Upper body of a pool robot, in full sun and chlorine; 50,000 a year. Datum: floor under the centre, X along the axles; mm.

- Tray below: rim Ø310 at 56 high, lip Ø305.8 up to 58.5. Its wheel arches, radius up to 47.7 about an axis 42.5 high, rise into the shell. Wheels are Ø85.
- Four clips on the diagonals, 26.5 wide, on pins Ø2.5 x 33 knurled to 2.7: radius 151.5, 75.5 high.
- Filter top at 64.5 high, edge at radius 141.5, but cut away within 26 of the Y axis and 60 of the X axis; suction lifts it, so hold it down near its edge.
- Dome from below: Ø174 foot with twelve Ø44 lobes at radius 80, from 15°. Flange Ø234, top at 98.5; six 2.9 screws at radius 112, from 0°. Two air ways 14 wide, at 105° and 285°.
- Four trim strips, radius 141.4 to 147.6, three Ø2.9 pegs each: radius 144.5, at 12°, 45° and 78° on from each diagonal.
- Cord Ø2.5 at radius 122, -71°; it may lift the full robot, 44 N.

Sun decides the material: ASA, injection moulded, with walls of about 2.5 mm.

The skirt overlaps the tray's lip in a rebate with about 0.9 mm of play a side. Two mouldings 310 mm across can scatter by that much. Further rebates take the tray's wheel arches, and cut-outs of 46 mm radius clear the wheels by 3.5 mm. The arch rebates have 0.5 mm of gap round the arches. Scatter of 0.9 mm on a radius of 155 mm makes 0.3 mm on an arch of 47.7 mm, so with a close gap of 0.03 mm the arches could jam and hold the shell off the rim. The wider gap lets some pool water in above the filter, through about 60 mm² at each arch, which costs a little suction.

Each clip hangs in a window. Its pin is pressed into notches that open outward, so one slide forms window and notches together. That makes four slides.

Twelve ribs reach down to 64.5 mm and hold the filter against the suction. The top opening follows the dome's lobes with a 0.35 mm gap. The dome is screwed to six bosses from below, which hides flange and screws. Cheeks beside the two air ways enter notches in the flange and fix the dome's angle.

Sunk grooves take the trim strips. A boss under the roof carries the cord's knot.

CAD program (FreeCAD, mm):

```python
"""Shell."""

import math

import FreeCAD as App
import Part
from FreeCAD import Vector

DRAFT, FINE_DRAFT = 1.0, 0.6  # degrees: on walls; on ribs, bores and deep cores
WALL = 2.5
PLAY = 0.2  # added to the diameter of the holes for the trim's pegs
BODY_R, HEIGHT, SEAM_Z = 155, 175, 56
PILOT = {2.2: 1.7, 2.9: 2.4, 4.2: 3.4}  # cored holes for thread-forming screws
BOSS_D = 6.6
FLOOR_Z, LIP_Z = 10, 58.5
TRAY_OUTSIDE = [(143.5, FLOOR_Z, 2), (144.3, 21, 12), (153.9, 36.5, 14), (154.8, SEAM_Z), (152.9, SEAM_Z), (152.85, LIP_Z)]
RIM_PLAY = 0.85  # a side, between the tray's lip and the shell: the pump's housing under the dome centres the top, and both rims may scatter
TRAY_ENVELOPE = [(142.3, FLOOR_Z + 1), (143, 21.3), (152.6, 36.8), (152.7, LIP_Z), (152.2, 92)]  # where the tray's wheel arches end outward
SEAT_GAP = 0.03  # where the shell shuts on the tray beside its rim: under the clips' ribs
ARCH_GAP = 0.5  # round the tray's wheel arches, which may scatter by 0.3 and must not hold the shell off the rim
ARCH_X, ARCH_R, ARCH_WALL, ARCH_FLARE = 119, 44.5, 2.2, 1.8
ARCH_BACK = ARCH_X - 3.2
CLIP_ANGLES = (45, 135, 225, 315)
WHEEL_R = 42.5
FILTER_R = 141.5
FILTER_Z = 64.5
HOLD_ANGLES = (30, 60, 77, 103, 120, 150)
SHOULDER = (154.3, 94.5)
TRIM_OUT, TRIM_IN, TRIM_T, TRIM_GAP = (147.6, 100.4), (141.4, 105), 2.2, 0.8  # gap in degrees
TRIM_PEGS = (12, 45, 78)
TRIM_PEG_D = 2.8
TRIM_BOSS_Z = 94.5
TRIM_HEAD_D = 5
CREASE_R, TOP_Z, SHELL_ARCH_R = 110, 109, 46
CLIP_W = 26.5
CLIP_WINDOW_Z = 82
HINGE_R, HINGE_Z, KNUCKLE_R, CLIP_PIN_D, CLIP_PIN_L, CLIP_KNURL_D = 151.5, 75.5, 3.8, 2.5, 33, 2.7
CORD_R, CORD_ANGLE, CORD_D = 122, -71, 2.5
PANEL_R, PANEL_START, PANEL_ARC, PANEL_DEPTH = 135, -65, 40, 0.3  # the sunk field for a label
DOME_SCREW_R, DOME_RIB_R, CORD_BOSS_D, CORD_BOSS_Z = 112, 106, 8, 101.5
CHIMNEY_ANGLE = 105
CHIMNEY_W = 14
LOBES = 12
COLLAR_AT = 80
COLLAR_R = 22
BELL_R = 87
DOME_FOOT_Z = 96


def lean(height, angle=DRAFT):
    return height * math.tan(math.radians(angle))


def around(shape, count, start=0):
    """Copies of a shape, evenly spaced about Z."""
    return [shape.rotated(Vector(0, 0, 0), Vector(0, 0, 1), start + i * 360 / count) for i in range(count)]


def outline(*corners):
    """A face in the XZ plane through corners (u, v) or (u, v, radius)."""
    points = [Vector(corner[0], 0, corner[1]) for corner in corners]
    bends = []
    for i, (u, v, *radius) in enumerate(corners):
        point = points[i]
        if radius:
            r = radius[0]
            back = (points[i - 1] - point).normalize()
            ahead = (points[(i + 1) % len(points)] - point).normalize()
            half = back.getAngle(ahead) / 2
            inward = (back + ahead).normalize()
            first = point + back * (r / math.tan(half))
            last = point + ahead * (r / math.tan(half))
            middle = point + inward * (r / math.sin(half) - r)
            bends.append((first, middle, last))
        else:
            bends.append((point,))
    edges = []
    for bend, following in zip(bends, bends[1:] + bends[:1]):
        if len(bend) == 3:
            edges.append(Part.Arc(*bend).toShape())
        edges.append(Part.LineSegment(bend[-1], following[0]).toShape())
    return Part.Face(Part.Wire(edges))


def turned(*corners, start=0, arc=360):
    """A section of (radius, height) revolved about Z."""
    body = outline(*corners).revolve(Vector(0, 0, 0), Vector(0, 0, 1), arc)
    return body.rotated(Vector(0, 0, 0), Vector(0, 0, 1), start)


def post(x, d, z0, z1, angle=FINE_DRAFT):
    """A round boss or core pin at x, d across at z0."""
    height = abs(z1 - z0)
    way = 1 if z1 > z0 else -1
    return Part.makeCone(d / 2, d / 2 - lean(height, angle), height, Vector(x, 0, z0), Vector(0, 0, way))


def block(x0, x1, width, z0, z1):
    """A rib, pad or pocket astride the X axis, true to size at z0."""
    height = abs(z1 - z0)
    inset = lean(height, FINE_DRAFT)
    y = width / 2
    body = Part.makeWedge(x0, 0, -y, -y + inset, x0 + inset, x1, height, y, y - inset, x1 - inset)
    body = body.rotated(Vector(0, 0, 0), Vector(1, 0, 0), 90 if z1 > z0 else -90)
    return body.translated(Vector(0, 0, z0))


TRIM_R, TRIM_SEAT_Z = (TRIM_IN[0] + TRIM_OUT[0]) / 2, (TRIM_IN[1] + TRIM_OUT[1]) / 2 - TRIM_T
DOME_SEAT_Z = DOME_FOOT_Z + WALL
LOBE_START = 180 / LOBES
MID_WALL = [(SHOULDER[0] - 1.5, SHOULDER[1] - 0.5), (TRIM_OUT[0] + 1.9, TRIM_OUT[1] - 2.9), (TRIM_OUT[0], TRIM_OUT[1] - 3.2), (TRIM_IN[0] - 1, TRIM_IN[1] - 2.4), (TRIM_IN[0] - 2, TRIM_IN[1] - 1), (CREASE_R, TOP_Z - 1.3), (0, TOP_Z - 1.3)]


def scallops(gap):
    """The dome's foot: a bell and its ring of lobes."""
    z0, z1 = DOME_FOOT_Z - 1, TOP_Z + 1
    bell = post(0, 2 * (BELL_R + gap), z0, z1, DRAFT)
    lobe = post(-COLLAR_AT, 2 * (COLLAR_R + gap), z0, z1, DRAFT)
    return around(bell, 1, LOBE_START) + around(lobe, LOBES, LOBE_START)


def clip_pin_seat(reach=BODY_R + 5):
    """The notch that a clip's knurled pin is pressed into; it only widens toward its slide."""
    grip, mouth = CLIP_PIN_D / 2 - 0.03, CLIP_KNURL_D / 2 + 0.3
    width = CLIP_PIN_L + 0.4
    hinge = Vector(HINGE_R, -width / 2, HINGE_Z)
    slide = [(0, -grip), (1.8, -grip), (BODY_R - HINGE_R, -mouth), (reach - HINGE_R, -mouth), (reach - HINGE_R, mouth), (BODY_R - HINGE_R, mouth), (1.8, grip), (0, grip)]
    points = [hinge + Vector(u, 0, v) for u, v in slide]
    bottom = Part.Arc(points[-1], hinge + Vector(-grip, 0, 0), points[0]).toShape()
    notch = Part.Wire(Part.makePolygon(points).Edges + [bottom])
    return Part.Face(notch).extrude(Vector(0, width, 0))


def clip_window(reach=BODY_R + 5):
    return block(HINGE_R - 2, reach, CLIP_W + 1.2, SEAM_Z, CLIP_WINDOW_Z)


def wheel_cut_outs():
    length = 2 * BODY_R + 10
    cut_outs = Part.makeCylinder(SHELL_ARCH_R, length, Vector(0, 0, -length / 2))
    return cut_outs.rotated(Vector(0, 0, 0), Vector(0, 1, 0), 90).translated(Vector(0, 0, WHEEL_R))


def arch_rebate():
    """Where a wheel arch of the tray enters the skirt."""
    x0, x1 = ARCH_BACK - 2, BODY_R + 5
    radius = ARCH_R + ARCH_WALL - 0.2 + ARCH_GAP
    # only the round top of the arch reaches above the seam
    arch = Part.makeCone(radius, radius + lean(x1 - x0, ARCH_FLARE), x1 - x0, Vector(0, 0, x0))
    arch = arch.rotated(Vector(0, 0, 0), Vector(0, 1, 0), 90).translated(Vector(0, 0, WHEEL_R))
    envelope = turned((0, SEAM_Z), *[(r + RIM_PLAY, z) for r, z in TRAY_ENVELOPE[-2:]], (0, TRAY_ENVELOPE[-1][1]), start=90)
    return arch.common(envelope)


def make_shell():
    (r0, z0), (r1, z1) = TRIM_IN, TRIM_OUT
    skirt_in, rebate = BODY_R - WALL, TRAY_OUTSIDE[-2][0] + RIM_PLAY + 0.1
    window, back = CLIP_W / 2 + 0.3, HINGE_R - KNUCKLE_R - 1.2
    under = [(skirt_in - 0.7, SHOULDER[1] - 1.2), (r1 + 1.2, z1 - 3.6), (r1 + 0.9, z1 - 5.6), (r0 - 1.8, z0 - 3.6), (r0 - 2.2, z0 - 2.2), (126, 105.4, 60), (CREASE_R, TOP_Z - 2.7), (BELL_R - 2, TOP_Z - 2.2)]
    crown = [(CREASE_R, TOP_Z), (126, 107.9, 60), (r0 - 0.8, z0 + 0.6)]

    panel = turned(*[(r, z - PANEL_DEPTH, *blend) for r, z, *blend in crown], (r0, TOP_Z + 1), (CREASE_R, TOP_Z + 1), start=PANEL_START, arc=PANEL_ARC)
    panel = panel.common(turned((CREASE_R + 1, SEAM_Z), (PANEL_R, SEAM_Z), (PANEL_R, HEIGHT), (CREASE_R + 1, HEIGHT)))

    # the revolution starts in the panel, over a rib
    shell = turned((BELL_R - 2, TOP_Z + 0.4), (CREASE_R - 1, TOP_Z - 0.4), *crown[:-1], (*crown[-1], 1), (r1, z1), (*SHOULDER, 1), (BODY_R, SEAM_Z),
                   (rebate, SEAM_Z), (rebate - 0.1, LIP_Z + 0.3), (skirt_in - 0.1, LIP_Z + 0.3), *under, start=-HOLD_ANGLES[0])
    shell = shell.cut(panel)

    ribs = around(block(back - 2.4, BODY_R + 5, 2 * (window + 3), TOP_Z, LIP_Z + SEAT_GAP), 4, CLIP_ANGLES[0])
    for a in HOLD_ANGLES:  # ribs that hold the filters down
        ribs += around(block(FILTER_R - 5, BODY_R + 5, 2, TOP_Z, FILTER_Z), 2, a)
    ribs += around(post(DOME_SCREW_R, BOSS_D + 0.2, TOP_Z, DOME_SEAT_Z), 6)
    ribs.append(turned((DOME_RIB_R - 0.8, TOP_Z), (DOME_RIB_R - 0.68, DOME_SEAT_Z), (DOME_RIB_R + 0.68, DOME_SEAT_Z), (DOME_RIB_R + 0.8, TOP_Z), start=CHIMNEY_ANGLE))  # shuts on the dome's flange
    # the chimneys' cheeks stand in notches of the flange, and key the dome
    ribs += around(block(COLLAR_AT + COLLAR_R - 4, DOME_RIB_R + 1.5, CHIMNEY_W, TOP_Z, DOME_FOOT_Z), 2, CHIMNEY_ANGLE)
    ribs = ribs[0].fuse(ribs[1:])
    ribs = ribs.cut(around(block(COLLAR_AT, DOME_RIB_R + 3, CHIMNEY_W - 3.6, DOME_FOOT_Z - 1, TOP_Z + 1), 2, CHIMNEY_ANGLE))
    bosses = []
    for a in TRIM_PEGS:
        bosses += around(post(TRIM_R, TRIM_HEAD_D + 1.6, TOP_Z, TRIM_BOSS_Z), 4, CLIP_ANGLES[0] + a)
    bosses += around(post(CORD_R, CORD_BOSS_D, TOP_Z, CORD_BOSS_Z), 1, CORD_ANGLE)  # takes the knot of the float's cord
    ribs = ribs.fuse(bosses)
    ribs = ribs.common(turned((0, SEAM_Z), (BODY_R - 1.8, SEAM_Z), *MID_WALL))
    shell = shell.fuse(ribs).removeSplitter()

    shell = shell.cut(around(block(back - 0.5, HINGE_R + 0.2, 2 * (window + 0.3), SEAM_Z, SHOULDER[1] - 1.5), 4, CLIP_ANGLES[0]))
    shell = shell.cut(around(clip_window(), 4, CLIP_ANGLES[0]))
    shell = shell.cut(around(clip_pin_seat(), 4, CLIP_ANGLES[0]))
    groove = turned((r0, z0 - TRIM_T), (r1, z1 - TRIM_T), (r1, z1 + 3), (r0, z0 + 3), start=TRIM_GAP / 2, arc=90 - TRIM_GAP)
    shell = shell.cut(around(groove, 4, CLIP_ANGLES[0]))
    peg_hole = Part.makeCylinder((TRIM_PEG_D + PLAY) / 2, TRIM_SEAT_Z + 2 - TRIM_BOSS_Z, Vector(TRIM_R, 0, TRIM_BOSS_Z))
    for a in TRIM_PEGS:
        shell = shell.cut(around(peg_hole, 4, CLIP_ANGLES[0] + a))
    shell = shell.cut(wheel_cut_outs())
    shell = shell.cut(around(arch_rebate(), 2))
    shell = shell.cut(scallops(0.35))
    shell = shell.cut(around(post(DOME_SCREW_R, PILOT[2.9], DOME_SEAT_Z, TOP_Z - 2.3), 6))
    shell = shell.cut(around(post(CORD_R, CORD_D + 1, CORD_BOSS_Z, TOP_Z), 1, CORD_ANGLE))
    return shell.removeSplitter()


result = make_shell()
Part.show(result)
```
